This part joins two neighbouring battery cells in series and carries 40 A continuously between their aluminium poles, which are 14 mm across, level, and 23.5 mm apart. Swelling cells can shift one pole by about 0.3 mm against the other, and the joints must not take that strain; the line must also be able to find each pole when the part already lies on it, and a 4 mm wide nickel strip is welded on top, 8 mm from the middle. From the midpoint between the poles there is room for 22.7 mm each way along the row and 12.7 mm across it, with a cover film 5 mm above the poles' faces; 900,000 are needed a year.

A flat bar would pass the cells' movement straight into its welds, so this link has an arch in the middle that bends instead. It is stamped from 1.52 mm aluminium 1350, which conducts well and welds to the aluminium poles. The surface is left bare for the laser.

- The link is 42 mm long and 22 mm wide. A 3 mm hole over each pole's centre shows the laser where the pole is.
- Beside a hole, 40 A crosses (22 - 3) x 1.52 = 28.9 mm2, which is 1.4 A/mm2.
- The arch makes the link 4.1 mm high, 0.9 mm below the film. Its inside bend radii equal the sheet's thickness.
- The flats begin 4.4 mm from the middle and the poles at 4.75 mm, so each pole is covered by flat metal. The nickel strip also lands on a flat.

The model, in OpenSCAD:

```openscad
// Link. The arch gives as the cells breathe.

$fn = 96;

CELL_T = 22;
SPACER_FITTED = 1.5;
PITCH = CELL_T + SPACER_FITTED;
LINK_SIZE = [42, 22];
LINK_T = 1.52;
ARCH = 3.5;
SIGHT_D = 3;

end = LINK_SIZE[0] / 2;
z = LINK_T / 2;
radius = 1.5 * LINK_T;  // bends, on the middle line
eps = 0.01;

function arc(c, r, from, to) =
    let (n = ceil(abs(to - from) * $fn / 360))
    [for (i = [0:n]) let (a = from + (to - from) * i / n) c + r * [cos(a), sin(a)]];

function reversed(p) = [for (i = [len(p) - 1:-1:0]) p[i]];

// The middle line, moved up by s
function skin(s) =
    let (foot = ARCH + radius * tan(22.5))
    concat(
        [[-end, z + s]],
        arc([-foot, z + radius], radius - s, 270, 315),
        arc([0, z + ARCH - radius * sqrt(2)], radius + s, 135, 45),
        arc([foot, z + radius], radius - s, 225, 270),
        [[end, z + s]]
    );

module strip() {
    rotate([90, 0, 0])
        linear_extrude(height = LINK_SIZE[1], center = true)
            polygon(concat(skin(-LINK_T / 2), reversed(skin(LINK_T / 2))));
}

module link() {
    difference() {
        strip();
        for (x = [-PITCH / 2, PITCH / 2])
            translate([x, 0, -eps])
                cylinder(d = SIGHT_D, h = LINK_T + 2 * eps);
    }
}

link();
```
